Background: a nozzle holder locks its nozzle with three balls, which a rubber O-ring pushes inward. The part in question goes round the holder's steel body and carries that ring. Heights are from the holder's mouth.

- Body: bands of 9.02 mm up to 1.4 mm height and 8.52 mm from 9.7 to 12.2 mm; shoulder at 12.5 mm; above it a 7.6 mm pilot with a flat 3.33 mm from the axis. The part slides on from above.
- Balls: 2.5 mm, at 5 mm height, 120° apart, the first in line with the flat. They reach 5.35 mm from the axis and move out by 0.4 mm.
- O-ring: 9.5 × 3 mm. It must also stop air leaking through the ball holes.
- A 10 mm nozzle shoulder seats on the body's mouth and must not touch this part.
- Room: 18 mm across, 19 mm high.
- Quantity: 5,000 a year.

Air tightness and ball alignment shape this sleeve. It is turned from C360 brass, which cuts cleanly and yields a little in the press fit.

Bores of 9 and 8.5 mm grip the body's two bands with 0.02 mm of interference, one below the balls and one above. The step between them keeps the upper band from dragging through the lower bore. A shoulder at 12.5 mm sets the height. The hole above has a flat that turns the sleeve to its place before the bands grip, so the 2.65 mm ball holes meet those in the body.

The ring's groove is 2.7 mm wide for a 3 mm cord. Both flanks squeeze the rubber and close the ball holes. The groove leaves 0.5 mm of brass over the bore, through which the balls reach the ring.

At the mouth the bore opens to 10.2 mm, clear of the nozzle's shoulder.

CAD program (OpenSCAD, mm):

```openscad
// Sleeve.

$fn = 96;

eps = 0.01;

LEAD_IN = 0.3;
SLEEVE_D = 14;
SLEEVE_H = 16;
SLEEVE_CHAMFER = 0.2;
SLEEVE_BORE = 9;
SLEEVE_STEP_D = 8.5;
SLEEVE_STEP = 10;
SLEEVE_SHOULDER = 12.5;
SLEEVE_HOLE_D = 2.65;
CLOCK_D = 7.6;
CLOCK_FLAT = 3.35;
CLOCK_HOLE_D = 8;
CLOCK_HOLE_R = 1.2;
SLEEVE_MOUTH_D = 10.2;  // clear of the nozzle's shoulder, which seats on steel alone
// the lock ring as it sits, stretched 5%
RING_BORE = 10;
RING_CORD = 3;
LOCK_H = 5;
RING_GROOVE_W = 2.7;  // both flanks squeeze the greased ring, so that it seals the ball holes
BALLS = 3;
BALL_ANGLES = [for (k = [0 : BALLS - 1]) k * 360 / BALLS];

// From the mouth up to the shoulder that the sleeve is pressed against.
function sleeve_bore_corners() =
    let (bore = SLEEVE_BORE / 2, step = SLEEVE_STEP_D / 2)
    [
        [SLEEVE_MOUTH_D / 2, 0],
        [bore, LEAD_IN],
        [bore, SLEEVE_STEP - LEAD_IN],
        [step, SLEEVE_STEP],
        [step, SLEEVE_SHOULDER]
    ];

r = SLEEVE_D / 2;

module body() {
    rotate_extrude()
        polygon(concat(sleeve_bore_corners(), [
            [0, SLEEVE_SHOULDER],
            [0, SLEEVE_H],
            [r - SLEEVE_CHAMFER, SLEEVE_H],
            [r, SLEEVE_H - SLEEVE_CHAMFER],
            [r, SLEEVE_CHAMFER],
            [r - SLEEVE_CHAMFER, 0]
        ]));
}

module clock() {
    offset(r = CLOCK_HOLE_R)
        offset(delta = -CLOCK_HOLE_R)
            difference() {
                circle(d = CLOCK_HOLE_D);
                translate([CLOCK_FLAT, -CLOCK_D / 2])
                    square(CLOCK_D);
            }
}

module ring_groove() {
    rotate_extrude()
        hull()
            for (x = [RING_BORE / 2 + RING_GROOVE_W / 2,
                      RING_BORE / 2 + 2 * RING_CORD - RING_GROOVE_W / 2])
                translate([x, LOCK_H])
                    circle(d = RING_GROOVE_W);
}

difference() {
    body();

    translate([0, 0, SLEEVE_SHOULDER - eps])
        linear_extrude(SLEEVE_H - SLEEVE_SHOULDER + 2 * eps)
            clock();

    translate([0, 0, 0])
        ring_groove();

    for (a = BALL_ANGLES)
        translate([0, 0, LOCK_H])
            rotate([0, 90, a])
                cylinder(d = SLEEVE_HOLE_D, h = r);
}
```
